- Chassis base of a 70 kg indoor robot; 2,000 a year.
- Datum: wheel axis and centre line, at the underside, 123 mm above the floor. Front is −y.
- Below: four suspension forks at (±106, −80) and (±106, 84), each with M6 screws at x ±11.5 and 4 mm dowels at y ±14. M6 buffer studs at (±107, ±152), (±112, −46), (±107, 49). Battery pan, M4 at (±42, ±91). Brackets, M4 at (±20, −167) and (±40, 183); their upright walls start at y = −180 and 196.
- Above: four M6 pillars at (±143, ±120). Driver, M4 at (±69, −50/30). Computer, M4 at (±41, −135/−105). Circuit board, M3 at (±85, 91/181), (−29, 104), (15, 167).
- Passing through: 170 × 45 mm tyres at x = ±165, axle 38 mm below, their hubs' screw heads reaching in to x = ±140; rocker ends, 82 to 132 mm either side of the centre line and back to y = 24, which rise up to 5 mm above the underside; 28 mm struts at (±92, −20); a lever neck behind each; 25 mm grommets at (±66, −114), (0, 62).
- Load: 580 N from pillars to forks.
- Room: radius 215 mm.

Everything bolts to this plate, so it is one flat piece with all its holes cut from one datum. Laser-cut S235, zinc plated, suits 2,000 a year without a press tool.

Each pillar stands about 54 mm from its fork. With 145 N that gives 7.8 N·m; a strip 50 mm wide and 5 mm thick (208 mm³) sees about 38 MPa. The 5 mm also gives five turns of M6 thread, so buffers, pan and electronics screw straight into the plate without nuts.

The outline is a 212 mm radius, cut flat at y = −177 and 193, which keeps it 3 mm off both brackets' walls and clear of their bends. Open wells from x = ±136 leave 6.5 mm beside each tyre and 4 mm beside its hub's screw heads. They join bays for the rockers, struts and lever necks. The forks' dowel holes are 4.1 mm, so the dowels locate and the 6.6 mm screw holes only clamp.

The part in CadQuery (millimetres):

```python
"""Bottom plate."""

import cadquery as cq

CLEAR = {3: 3.4, 3.5: 3.9, 4: 4.5, 5: 5.5, 6: 6.6, 8: 9}  # ISO 273 clearance holes
PLATE_T = 5
PLATE_R = 212
PLATE_FRONT = -177
PLATE_BACK = 193
WELL_X, BAY_X, BAY_Y, STRUT_WELL, NECK_SLOT_END = 136, 75, (-18, 30), (34, 60), 60  # cut-outs for wheel, rocker, strut and the rear lever's neck
FLOOR_GROMMET = (25, 19, 28.5, 2)
WHEEL_D = 170
LEVER_X = 107
LEVER_W = 50
LEVER_T = 5
LEVER_IN = LEVER_X - LEVER_W / 2
PIVOT_Y = (-80, 84)
FORK_SPARE = 2
DOWEL_HOLE = 4.1
SLEEVE_L = 10
STRUT_X = LEVER_IN + LEVER_T + SLEEVE_L / 2
CASTOR_Y = (-152, 152)
DRIVER_Y = -10
COMPUTER_Y = -120
BOARD_Y = 136
SENSOR_BACK = -182
SERVICE_BACK = 198
ANGLE_HOLE = 15


def pairs(*places):
    """Each place and its mirror image across x = 0."""
    return [(side * x, *rest) for x, *rest in places for side in (-1, 1)]


def corners(width, length, y=0):
    return pairs((width / 2, y - length / 2), (width / 2, y + length / 2))


FORK_NUTS, FORK_PINS = pairs((11.5, 0)), [(0, -14), (0, 14)]
FORK_MIDDLES = pairs(*[(LEVER_X - FORK_SPARE / 2, y) for y in PIVOT_Y])
FORK_SCREWS, FORK_DOWELS = ([(x + u, y + v) for x, y in FORK_MIDDLES for u, v in places] for places in (FORK_NUTS, FORK_PINS))
LONG_BUFFERS, SHORT_BUFFERS = pairs((LEVER_X, CASTOR_Y[0])), pairs((112, -46), (LEVER_X, 49), (LEVER_X, CASTOR_Y[1]))
PILLARS = corners(286, 240)
DOOR_SCREWS = corners(84, 182)
DRIVER_HOLES, COMPUTER_HOLES, BOARD_HOLES = corners(138, 80), corners(82, 30), corners(170, 90) + [(-29, -32), (15, 31)]
DRIVER_SCREWS, COMPUTER_SCREWS, BOARD_SCREWS = ([(x, y + middle) for x, y in places] for places, middle in ((DRIVER_HOLES, DRIVER_Y), (COMPUTER_HOLES, COMPUTER_Y), (BOARD_HOLES, BOARD_Y)))
ANGLE_SCREWS = pairs((20, SENSOR_BACK + ANGLE_HOLE), (40, SERVICE_BACK - ANGLE_HOLE))
FLOOR_GROMMETS = pairs((66, -114)) + [(0, 62)]  # for the motors' leads and the battery's

BOTTOM_TAPPED = {6: LONG_BUFFERS + SHORT_BUFFERS, 4: DOOR_SCREWS + DRIVER_SCREWS + COMPUTER_SCREWS + ANGLE_SCREWS, 3: BOARD_SCREWS}

blank = (
    cq.Workplane("XY")
    .center(0, (PLATE_FRONT + PLATE_BACK) / 2)
    .rect(2 * PLATE_R, PLATE_BACK - PLATE_FRONT)
    .extrude(PLATE_T)
)
plate = cq.Workplane("XY").circle(PLATE_R).extrude(PLATE_T).intersect(blank)

well_end = WHEEL_D / 2 + 4
neck_x = LEVER_IN + LEVER_T + 3
strut_well = (
    cq.Workplane("XY")
    .center(STRUT_X, BAY_Y[0] + 5)
    .rect(*STRUT_WELL)
    .extrude(PLATE_T)
    .edges("|Z")
    .fillet(16)
)
wells = (
    cq.Workplane("XY")
    .polyline([
        (PLATE_R + 10, -well_end),
        (PLATE_R + 10, well_end),
        (WELL_X, well_end),
        (WELL_X, BAY_Y[1]),
        (neck_x, BAY_Y[1]),
        (neck_x, NECK_SLOT_END),
        (BAY_X, NECK_SLOT_END),
        (BAY_X, BAY_Y[0]),
        (WELL_X, BAY_Y[0]),
        (WELL_X, -well_end),
    ])
    .close()
    .extrude(PLATE_T)
    .edges("|Z")
    .fillet(4)
    .union(strut_well)
)
plate = plate.cut(wells).cut(wells.mirror("YZ"))

for d, places in (
    (CLEAR[6], PILLARS + FORK_SCREWS),
    (DOWEL_HOLE, FORK_DOWELS),
    (FLOOR_GROMMET[0], FLOOR_GROMMETS),
    *BOTTOM_TAPPED.items(),
):
    plate = plate.faces(">Z").workplane(origin=(0, 0, PLATE_T)).pushPoints(places).hole(d)

result = plate
```
